- Job: the foot plate with which a carer treads down the parking lock at the tail of a wheeled stand.
- Datum: the outer face of the base's tail wall, the floor and the centre line.
- Arms: two upright arms, 10 thick, their middles 69.4 to each side. Their level tops lie 78 above the floor, from 2 to 35 behind the wall.
- Toe tab: stands on the plate, 6 thick, from 24 to 30 behind the wall and from 36 to 92 left of centre.
- Motion: swings down about 35 degrees round an axle 45 ahead of the wall and 53.5 above the floor, without touching the wall.
- Load: about 350 N to lock. A carer may stand on it with 1,000 N.
- Room: up to 60 behind the wall and 120 to each side.
- 150 a year.

A carer standing on the middle sets the thickness. Between arms 138.8 apart, 1,000 N gives 35 N m. The plate is 40 deep there and 6 thick, so the stress is about 145 N/mm², and S235 holds it. It is a flat laser-cut blank, welded to arms and tab and then powder-coated.

The plate is 204 wide, so a shoe finds it from either side and the tab has full support. The outer corners are rounded to 12 mm for shins and bed linen. A neck 80 wide runs forward to 2 mm from the tail wall. Beside it the plate is cut back by 16 mm, with hollow corners of 8 mm radius. As the plate swings down, its front edge moves away from the wall, so the 2 mm gap is enough.

Trodden down, the plate slopes 35 degrees away from the wall, and a shoe stays on it only with a friction of tan 35° = 0.70. Smooth powder coat doesn't surely give that, least of all when wet. So a strip of R13 grit tape, 120 x 20, is stuck on top after coating, from 30 left to 90 right of centre and from 20 to 40 behind the wall. R13 is the class that holds a work shoe on an oiled ramp of more than 35 degrees. The strip ends 6 short of the toe tab, clear of its weld, and 2 inside the plate's rear edge, so that shoes don't peel it. It is renewed when its grit wears smooth.

The model, in build123d:

```python
"""Tread plate. The origin is the middle of its front edge, on the underside: 2 behind the tail wall and 78 above the floor. y points away from the wall."""

import math
from build123d import *

def sin(angle):
    return math.sin(math.radians(angle))


def cos(angle):
    return math.cos(math.radians(angle))


def polar(radius, angle, centre=(0, 0)):
    return centre[0] + radius * cos(angle), centre[1] + radius * sin(angle)


TREAD_T = 6


def outline(circles):
    """A face whose edge runs anticlockwise round circles (x, y, radius); a negative radius is a hollow corner, 0 a sharp one."""
    runs = []
    for (ax, ay, ar), (bx, by, br) in zip(circles, circles[1:] + circles[:1]):
        out = math.degrees(math.atan2(by - ay, bx - ax) - math.acos((ar - br) / math.hypot(bx - ax, by - ay)))
        runs.append((polar(ar, out, (ax, ay)), polar(br, out, (bx, by)), out))
    edges = []
    for (x, y, r), before, after in zip(circles, runs[-1:] + runs, runs):
        if r:
            sweep = (after[2] - before[2]) % 360 if r > 0 else -((before[2] - after[2]) % 360)
            edges.append(Edge.make_three_point_arc(before[1], polar(r, before[2] + sweep / 2, (x, y)), after[0]))
        edges.append(Edge.make_line(after[0], after[1]))
    return Face(Wire(edges))


# After coating, grit tape goes on top: x from -30 to 90, y from 18 to 38.
with BuildPart() as tread:
    with BuildSketch():
        add(outline([(40, 0, 0), (48, 8, -8), (90, 28, 12), (-90, 28, 12), (-48, 8, -8), (-40, 0, 0)]))
    extrude(amount=TREAD_T)

result = tread.part
```
